A robot's turret carries a downward peg that meets a lever on the base at the end of its turn. Take the turret's machined lower face as datum.

The cast iron turret has a socket, 50 mm in bore and 51 mm deep, with an M8 thread in its floor. Round the peg is glued a polyurethane tube, 60 mm outside, 44 mm inside and 48 mm long. The lever meets it 19 to 58 mm below the face. The base's roof passes 70 mm below the face.

Normal contact is gentle. In an overrun the lever bends at 130 kN, from either side, and the peg must survive that unbent, since only the lever is to be renewed. We build 40 a year.

Staying straight at 130 kN decides the material. The force acts about 38 mm below the face. At the root of the 43.9 mm stem that leaves 28 mm of lever, so 3.7 kN m and about 445 MPa. Mild steel would bend; 42CrMo4, hardened and tempered, stays below its yield. The part is turned from bar.

A 49.8 mm spigot, 50 mm long, fills the socket and takes the blow, so the screw only keeps the pin in. A 68 mm flange, 10 mm thick, seats on the machined face and backs the polyurethane tube. The stem below it is 48 mm long, the same as the tube, and ends 12 mm above the roof. Where stem and spigot meet the flange, an overrun's blow could start a crack in a sharp corner, so both corners have a radius of 1 mm. The socket's mouth has a 1 mm chamfer that clears it, and the tube's designer is asked for the same at the flange end of the tube's bore.

An M8 screw passes through the middle. Its head sits in a 12 mm deep counterbore, where the lever cannot touch it.

The part in build123d (millimetres):

```python
"""Swivel stop pin. z = 0 is the turret's lower face and z runs down from it, so the pin is drawn upside down."""

from build123d import *

CLEARANCE = {3: 3.4, 4: 4.5, 5: 5.5, 6: 6.6, 8: 9, 10: 11, 12: 13.5, 16: 17.5, 20: 22}
COUNTERBORE = {5: 9.5, 6: 11, 8: 15, 10: 18, 12: 20, 16: 26}
FIT = 0.04  # comes off the stem's radius, so that the tube slides on
S_STOP_SOCKET = (50, 51)
STOP_PIN = [(0, -30), (24.9, -30), (24.9, 0), (34, 0), (34, 10), (22 - FIT, 10), (22 - FIT, 58), (0, 58)]
SWIVEL_PIN = [(r, 1 - S_STOP_SOCKET[1] if z < 0 else z) for r, z in STOP_PIN]
STOP_SCREW_Z = 46
ROOT_R = 1  # where stem and spigot meet the flange; the socket's mouth has a 1 mm chamfer that clears it, and the tube's bore needs the same
UNDER = (Align.CENTER, Align.CENTER, Align.MAX)
HERE = Location()


def up(z):
    return Pos(0, 0, z)


def bore(places, d, depth):
    with Locations(places):
        Cylinder(d / 2, depth, align=UNDER, mode=Mode.SUBTRACT)


def screw_holes(places, size, depth, sink=0):
    bore(places, CLEARANCE[size], depth)
    if sink:
        bore(places, COUNTERBORE[size], sink)


def anticlockwise(points):
    area = sum(a[0] * b[1] - a[1] * b[0] for a, b in zip(points, [*points[1:], points[0]]))
    return list(points if area > 0 else points[::-1])


def outline(points, radius=0, place=HERE):
    """A polygon with its corners rounded; a point's third number is its own radius."""
    with BuildSketch(Plane(place), mode=Mode.PRIVATE) as shape:
        Polygon(*anticlockwise([p[:2] for p in points]), align=None)
        for x, y, *own in points:
            if r := own[0] if own else radius:
                fillet(shape.vertices().sort_by_distance((x, y, 0))[0], r)
    return shape.sketch


def edged(profile, size=0.5):
    """A turned outline with its square outer corners chamfered."""
    points, result = [Vector(*p) for p in anticlockwise(profile)], []
    for before, corner, after in zip(points[-1:] + points, points, points[1:] + points):
        into, out = (corner - before).normalized(), (after - corner).normalized()
        result += [corner - into * size, corner + out * size] if corner.X and into.cross(out).Z > 0.999 else [corner]
    return [(p.X, p.Y) for p in result]


def turned(profile, place=HERE, radius=0, mode=Mode.ADD):
    """Revolves an outline of (radius, height) about the z of a place."""
    points = [p if p[0] else (*p[:2], 0) for p in profile]
    revolve(outline(points, radius, place * Plane.XZ.location), Axis.Z.located(place), mode=mode)


profile = SWIVEL_PIN

(_, low), (_, top) = profile[0], profile[-1]
with BuildPart() as part:
    # Off the axis, edged leaves only the two inner corners in place, and these are rounded
    turned([(*p, ROOT_R) if p in profile else p for p in edged(profile)])
    screw_holes(up(top), 8, top - low, top - STOP_SCREW_Z)

result = part.part
```
